Two gear motors drive the rear wheels of a robot car. Design what carries them under the deck. Sizes in mm: x rearward and z up from the output shafts' axis, y from the car's centreline.
- Deck underside at z 13.5. Four M3 standoffs hang from it, with lower ends at z −11.5, at (−29, ±20) and (27, ±8.5).
- Each gearbox is 22.2 high and fills y 15.1 to 33.9. Two M3 screws pass through it at x 20.5, z ±8.75, with nuts on the inner face. A peg of 4 mm diameter, 1.8 long, stands on the outer face at x 11.25, z 0.
- The wheel's boss, 9 in diameter, turns on the shaft from y 34.6 outward. The tyre begins at y 40.1.
- Per wheel: 0.078 N m, and 2 N of weight at y 53.
- A beginner must get a 3 mm thick spanner, 13 wide, onto the lower nuts.
- 3,000 a year, indoors.

One folded piece can hold both motors: 2 mm aluminium 5052-H32, laser-cut, bent and painted. The floor bolts under the standoffs, and an ear rises at each side against the gearbox's outer face. Ear and screw heads together take 4.4 mm of the 6.2 mm before the tyre.

The lower screw hole reaches down to z −10.35, while the bend ends at −9.5. A full-length bend would run through the hole. So only a 9 mm leg is bent, and behind it the ear hangs free and flat under both screws. The leg starts 5.5 mm behind the shaft, clear of the turning boss.

The peg sits in a 4.2 mm hole. The wheel's 2 N, 18 mm outside the ear, bends the leg with 36 N mm over 6 mm³, or 6 MPa.

The lower nuts' corners dip just below the floor's top face, so a slot runs under them and opens into two 16 × 6 mm windows for the spanner. It must stand between the window's edge at y 11.8 and the gearbox at 15.1, and there the rounded corners take 1.2 mm of the window's length. A 13 mm window would be that much too narrow for the 13 mm head; 16 mm leaves it 14.8 mm, and keeps 1.7 mm of metal beside the rear standoffs' holes. The spanner still wants a trial.

The model, in CadQuery:

```python
"""Rear plate. The output shafts' axis lies at x = 141, z = 13.5; z = 0 is the floor's underside.

AXLE_Z, DECK_Z, FLOOR_TOP and EAR_TOP count from the ground.
"""

import math

import cadquery as cq

SIDES = (-1, 1)  # left, right
T = 2
BEND_R = 2
HOLE_M3 = 3.2
HOLE_M4 = 4.2
CORNER_R = 1.5
TYRE_R = 33.5
AXLE_Z = TYRE_R
DECK_Z = AXLE_Z + 13.5  # underside of the upper plate
POST_H = 25
FLOOR_TOP = DECK_Z - POST_H
WHEELBASE = 141
REAR_POSTS = [(x, s * y) for x, y in ((112, 20), (168, 8.5)) for s in SIDES]
REAR_FLOOR_X, EAR_TOP = (103, 174), AXLE_Z + 12.5
EAR_LEG_X, EAR_END_X, EAR_DROP = (WHEELBASE + 5.5, WHEELBASE + 14.5), WHEELBASE + 26, 3
NUT_WAY, SPANNER_WINDOW, SPANNER_Y = 5, (16, 6), 14.8  # takes a spanner's head 13 wide and 3 thick, past the rounded corners
GEARBOX_W = 18.8
MOTOR_BOLTS = [(20.5, s * 8.75) for s in SIDES]
MOTOR_Y = 24.5
EAR_Y = MOTOR_Y + GEARBOX_W / 2
MODULE = 0.5
STAGE_1 = (9, 36)
PIN_X = MODULE * sum(STAGE_1) / 2


def both_sides(half):
    """A closed outline, anticlockwise, from its right half."""
    return [(x, -y) for x, y in half] + half[::-1]


def round_corners(body, points, radius):
    """Fillets the upright edges that stand at the points."""
    return (
        body.edges("|Z")
        .filter(lambda e: any(abs(e.Center().x - x) + abs(e.Center().y - y) < 0.01 for x, y in points))
        .fillet(radius)
    )


def bend():
    """A quarter ring, from the floor's edge up to the right ear's leg."""
    leg_front, leg_back = EAR_LEG_X
    outer, c = BEND_R + T, math.sqrt(0.5)
    return (
        cq.Workplane("YZ", origin=(leg_front, EAR_ROOT_Y, T + BEND_R))
        .moveTo(0, -outer)
        .threePointArc((outer * c, -outer * c), (outer, 0))
        .lineTo(BEND_R, 0)
        .threePointArc((BEND_R * c, -BEND_R * c), (0, -BEND_R))
        .close()
        .extrude(leg_back - leg_front)
    )


EAR_ROOT_Y, EAR_RELIEF = EAR_Y - BEND_R, (T, T / 2)  # where the bend begins; width and depth of the relief beside it
MOTOR_BOLT_X = WHEELBASE + MOTOR_BOLTS[0][0]


def rear_floor():
    (front, back), (leg_front, leg_back) = REAR_FLOOR_X, EAR_LEG_X
    wing, edge = leg_front - EAR_RELIEF[0], EAR_ROOT_Y - EAR_RELIEF[1]
    half = [(front, EAR_Y + T), (wing, EAR_Y + T), (wing, edge), (leg_front, edge), (leg_front, EAR_ROOT_Y), (leg_back, EAR_ROOT_Y), (leg_back, edge), (back, edge)]
    floor = cq.Workplane("XY").polyline(both_sides(half)).close().extrude(T)
    floor = round_corners(floor, both_sides([*half[:2], half[-1]]), CORNER_R)
    floor = round_corners(floor, both_sides([(x, edge) for x in (wing, leg_front, leg_back)]), 0.8)

    # room for the lower motor nuts and their spanner
    windows = (
        cq.Workplane("XY", origin=(MOTOR_BOLT_X, 0, 0))
        .pushPoints([(0, s * SPANNER_Y) for s in SIDES])
        .rect(*SPANNER_WINDOW)
        .extrude(T)
        .edges("|Z")
        .fillet(CORNER_R)
    )
    nut_way = cq.Workplane("XY", origin=(MOTOR_BOLT_X, 0, 0)).rect(NUT_WAY, 2 * SPANNER_Y).extrude(T)
    mouths = both_sides([(MOTOR_BOLT_X + s * NUT_WAY / 2, SPANNER_Y - SPANNER_WINDOW[1] / 2) for s in SIDES])
    opening = round_corners(windows.union(nut_way), mouths, 0.8)

    return (
        floor.cut(opening)
        .faces(">Z")
        .workplane(origin=(0, 0, 0))
        .pushPoints(REAR_POSTS)
        .hole(HOLE_M3)
    )


def flat_ear():
    """Its y runs up from the end of the bend. Only the leg is bent: behind it the ear hangs lower, flat under both screw heads."""
    leg_front, leg_back = EAR_LEG_X
    axis, top = (z - FLOOR_TOP - BEND_R for z in (AXLE_Z, EAR_TOP))
    relief = [(leg_back, EAR_RELIEF[1]), (leg_back + EAR_RELIEF[0], EAR_RELIEF[1])]
    corners = [(leg_back + EAR_RELIEF[0], -EAR_DROP), (EAR_END_X, -EAR_DROP), (EAR_END_X, top), (leg_front, top)]
    ear = cq.Workplane("XY").polyline([(leg_front, 0), (leg_back, 0), *relief, *corners]).close().extrude(T)
    ear = round_corners(ear, corners, CORNER_R)
    ear = round_corners(ear, relief, 0.8)
    return (
        ear.faces(">Z")
        .workplane(origin=(WHEELBASE, axis, 0))
        .pushPoints(MOTOR_BOLTS)
        .hole(HOLE_M3)
        .pushPoints([(PIN_X, 0)])  # takes the gearbox's peg
        .hole(HOLE_M4)
    )


# Two ears, bent up, carry the gear motors
upright = flat_ear().rotate((0, 0, 0), (1, 0, 0), 90).translate((0, EAR_Y + T, T + BEND_R))
ear = bend().union(upright)
plate = rear_floor().union(ear).union(ear.mirror("XZ"))

result = plate
```
